- Job: closes the front of a servo motor, bolts it to the machine and holds the front bearing and shaft seal.
- Datum: machine's mounting face, z = 0, plus toward the shaft end.
- Machine: 130 mm square frame, 110 h7 spigot, four M8 on a 145 circle.
- Housing: front end at z = -15, bore 122; M5 threads at (57.5, 35) and each quarter turn; O-ring 119 x 1.5.
- Bearing 52 x 15, from z = -24 to -9. Shaft seal 40 x 7, its back at z = -4.3.
- Between them a circlip turns with the shaft, 32.7 across, from z = -9 to -7.8; it goes on from the front, before the seal.
- A steel plate behind the bearing clamps its outer ring: four M4 x 25 from the front on a 74 circle, at 45°, and two 3 mm dowels on a 61 circle, at 45° and 225°.
- The winding and its insulator start at z = -34.
- Loads: 650 N radial at the bearing, 200 N axial, 18 N m.
- Oil and coolant outside. 6,000 a year.

The flange must line up spigot, bearing, seal and housing bore, so those faces are turned. The rest can stay as cast. Its rim and bosses are thick, which suits a gravity die better than a pressure die; I use A356 with 1 mm of stock on machined faces.

The plate is 15 mm thick at the rim, but recessed from both sides to a 4.5 mm web with four ribs in front and eight behind. A 121.96 mm register, 6 mm long, enters the housing and carries the O-ring groove. The bearing hub stops at z = -23.8, so the ring stands 0.2 mm proud and the plate really clamps it.

The M5 heads sink 7 mm, and with a 1.2 mm lock washer they end 0.8 mm below the mounting face. The M4 seats lie at z = -5, which leaves room for a 1 mm sealing washer under each head.

CAD program (CadQuery, mm):

```python
"""Front flange. z = 0 is the mounting face."""

import math
import cadquery as cq

FRAME = 130
CASE_SCREW = (57.5, 35)  # one at the same end of each flat
CASE_SCREW_SINK = 7
REGISTER_D = 121.96  # slips into the housing's bore
REGISTER_L, REGISTER_BORE = 6, 112
O_GROOVE_D, O_GROOVE_W, O_GROOVE_FROM = 119.6, 2, 2
LEAD_IN = 0.5
SHIELD_STOCK = 1
DRAFT_OUT, DRAFT_IN = 0.8, 2.5
SHIELD_CAST_R = 1.5
STOCK_INSET = 2.2  # an outer face's stock stops short of its rounded edge
RIB_W = 3.5
CLEAR = {3: 3.4, 4: 4.5, 5: 5.5}
COUNTERBORE = {4: 8, 5: 9.5}
FLANGE_T, FLANGE_R = 15, 8
SPIGOT_D, SPIGOT_H, SPIGOT_BORE = 110, 5, 101
MOUNT_PCD, MOUNT_HOLE = 145, 9
WEB_FRONT, WEB_BACK = -4.5, -9
NOSE_D, NOSE_H = 54, 3  # the boss round the lip seal
FRONT_HUB_D = 62
THROAT_D = 36  # between seal and bearing
RETAINER_PCD, RETAINER_BOSS_D = 74, 13
RETAINER_SEAT = -5
RETAINER_NIP = 0.2  # the hub ends short of the narrowest bearing, so that the retainer squeezes it
DOWEL_PCD = 61
DOWEL_HOLE = 2.98
DOWEL_DEPTH = 5
FRONT_BEARING = (25, 33.6, 52, 15)  # 6205-2RS: bore, inner ring, outside, width
FRONT_BEARING_AT = -24  # its rear face
SEAL_OD = 40
SEAL_DEPTH = 7.3


def tan(degrees):
    return math.tan(math.radians(degrees))


def turned(point, degrees):
    c, s = math.cos(math.radians(degrees)), math.sin(math.radians(degrees))
    return (point[0] * c - point[1] * s, point[0] * s + point[1] * c)


def ring_of(point, count=4):
    return [turned(point, 360 * k / count) for k in range(count)]


MOUNT_HOLES = ring_of(turned((MOUNT_PCD / 2, 0), 45))
CASE_HOLES = ring_of(CASE_SCREW)
RETAINER_HOLES = ring_of(turned((RETAINER_PCD / 2, 0), 45))
DOWEL_HOLES = ring_of(turned((DOWEL_PCD / 2, 0), 45), 2)
FRONT_HUB_END = FRONT_BEARING_AT + RETAINER_NIP
FRONT_SEAT_FLOOR = FRONT_BEARING_AT + FRONT_BEARING[3]


def level(z):
    return cq.Workplane("XY", origin=(0, 0, z))


def from_behind(z):
    """A workplane that looks at the back of the part; its y runs against the part's."""
    return cq.Workplane(cq.Plane(origin=(0, 0, z), xDir=(1, 0, 0), normal=(0, 0, -1)))


def rounded_square(side, radius):
    return cq.Sketch().rect(side, side).vertices().fillet(radius)


def revolved(points, radius=0):
    """A section in (radius, z), revolved about the z axis."""
    section = cq.Sketch().polygon([*points, points[0]])
    if radius:
        section = section.vertices().fillet(radius)
    return cq.Workplane("XZ").placeSketch(section).revolve(360, (0, 0, 0), (0, 1, 0))


def register_outline(face, way):
    """The register as turned, in (radius, z), from its tip to the face that it stands on."""
    r, g = REGISTER_D / 2, O_GROOVE_D / 2
    rows = [(r - LEAD_IN, REGISTER_L), (r, REGISTER_L - LEAD_IN), (r, O_GROOVE_FROM + O_GROOVE_W), (g, O_GROOVE_FROM + O_GROOVE_W), (g, O_GROOVE_FROM), (r, O_GROOVE_FROM), (r, 0)]
    return [(x, face + way * z) for x, z in rows]


def flange_casting():
    back, out, inn = -FLANGE_T - SHIELD_STOCK, tan(DRAFT_OUT * 2), tan(DRAFT_IN)
    tip, hub_end, nose, lip = back - REGISTER_L, FRONT_HUB_END - SHIELD_STOCK, NOSE_H + SHIELD_STOCK, SPIGOT_H + SHIELD_STOCK
    seat, seal, throat = FRONT_BEARING[2] / 2 - SHIELD_STOCK, SEAL_OD / 2 - SHIELD_STOCK, THROAT_D / 2 - SHIELD_STOCK
    floor, seal_floor = FRONT_SEAT_FLOOR - SHIELD_STOCK, NOSE_H - SEAL_DEPTH + SHIELD_STOCK

    casting = (
        level(back)
        .placeSketch(rounded_square(FRAME, FLANGE_R))
        .extrude(-back, taper=DRAFT_OUT)
        .faces(">Z")
        .edges()
        .fillet(SHIELD_CAST_R)
    )
    stock = rounded_square(FRAME - 2 * STOCK_INSET, FLANGE_R - STOCK_INSET)
    casting = casting.union(level(0).placeSketch(stock).extrude(SHIELD_STOCK))

    # spigot, register and bearing hub
    spigot, register, hub = SPIGOT_D / 2 + SHIELD_STOCK, REGISTER_D / 2 + SHIELD_STOCK, FRONT_HUB_D / 2
    casting = casting.union(revolved([(0, lip), (spigot, lip), (spigot + lip * out, 0), (register + REGISTER_L * out, back + SHIELD_STOCK), (register, tip), (0, tip)]))
    casting = casting.union(level(hub_end).circle(hub + SHIELD_CAST_R).extrude(-hub_end))

    # the recesses on both sides of the web
    depth = lip - WEB_FRONT
    casting = casting.cut(revolved([(NOSE_D / 2, lip + 3), (SPIGOT_BORE / 2, lip + 3), (SPIGOT_BORE / 2 - depth * inn, WEB_FRONT), (NOSE_D / 2 + depth * inn, WEB_FRONT)], SHIELD_CAST_R))
    depth = WEB_BACK - hub_end
    casting = casting.cut(revolved([(hub, hub_end - 3), (REGISTER_BORE / 2, hub_end - 3), (REGISTER_BORE / 2 - depth * inn, WEB_BACK), (hub + depth * inn, WEB_BACK)], SHIELD_CAST_R))
    casting = casting.cut(level(nose).circle(NOSE_D / 2 + SHIELD_CAST_R).extrude(SPIGOT_H))

    # ribs, and the bosses of the retainer's screws
    span = SPIGOT_BORE / 2 - NOSE_D / 2 + 2
    casting = casting.union(
        level(WEB_FRONT)
        .polarArray((SPIGOT_BORE + NOSE_D) / 4, 45, 360, 4)
        .rect(span, RIB_W)
        .extrude(-WEB_FRONT - 1, taper=DRAFT_IN)
    )
    casting = casting.union(
        level(WEB_FRONT)
        .pushPoints(RETAINER_HOLES)
        .circle(RETAINER_BOSS_D / 2)
        .extrude(-WEB_FRONT, taper=DRAFT_IN)
    )
    casting = casting.union(
        level(WEB_BACK)
        .polarArray((REGISTER_BORE + FRONT_HUB_D) / 4, 0, 360, 8)
        .rect((REGISTER_BORE - FRONT_HUB_D) / 2 + 2, RIB_W)
        .extrude(-FLANGE_T - 3 - WEB_BACK, taper=DRAFT_IN)
    )
    for turn in (45, 135):
        casting = casting.union(
            level(WEB_BACK)
            .slot2D(RETAINER_PCD + RETAINER_BOSS_D, RETAINER_BOSS_D, turn)
            .extrude(hub_end - WEB_BACK, taper=DRAFT_IN)
        )

    # cored: the seats of seal and bearing
    return casting.cut(revolved([(0, nose), (seal + 0.2, nose), (seal - 0.1, seal_floor), (throat + 0.2, seal_floor), (throat, floor), (seat - 0.3, floor), (seat + 0.2, hub_end), (0, hub_end)]))


seat, seal, spigot = FRONT_BEARING[2] / 2, SEAL_OD / 2, SPIGOT_D / 2
tip, hub_edge = -FLANGE_T - REGISTER_L, (RETAINER_PCD + RETAINER_BOSS_D) / 2 + 2

# what the lathe leaves: both faces, spigot, register with its O-ring groove, and the two seats
flange = flange_casting().intersect(revolved([
    (seal + LEAD_IN, NOSE_H), (hub_edge, NOSE_H), (hub_edge, SPIGOT_H), (spigot - LEAD_IN, SPIGOT_H), (spigot, SPIGOT_H - LEAD_IN), (spigot, 0), (FRAME, 0),
    (FRAME, -FLANGE_T), *register_outline(-FLANGE_T, -1)[::-1], (hub_edge, tip), (hub_edge, FRONT_HUB_END), (seat + LEAD_IN, FRONT_HUB_END), (seat, FRONT_HUB_END + LEAD_IN),
    (seat, FRONT_SEAT_FLOOR), (THROAT_D / 2, FRONT_SEAT_FLOOR), (THROAT_D / 2, NOSE_H - SEAL_DEPTH), (seal, NOSE_H - SEAL_DEPTH), (seal, NOSE_H - 2 * LEAD_IN)]))

flange = (
    flange.copyWorkplane(from_behind(-FLANGE_T))
    .pushPoints([(x, -y) for x, y in MOUNT_HOLES])
    .cskHole(MOUNT_HOLE, MOUNT_HOLE + 2 * LEAD_IN, 90)
)
flange = (
    flange.copyWorkplane(from_behind(FRONT_HUB_END))
    .pushPoints([(x, -y) for x, y in DOWEL_HOLES])
    .cskHole(DOWEL_HOLE, DOWEL_HOLE + 2 * LEAD_IN, 90, DOWEL_DEPTH)
)
flange = (
    flange.copyWorkplane(level(0))
    .pushPoints(CASE_HOLES)
    .cboreHole(CLEAR[5], COUNTERBORE[5], CASE_SCREW_SINK)
)
flange = (
    flange.copyWorkplane(level(0))
    .pushPoints(RETAINER_HOLES)
    .cboreHole(CLEAR[4], COUNTERBORE[4], -RETAINER_SEAT)
)

result = flange
```
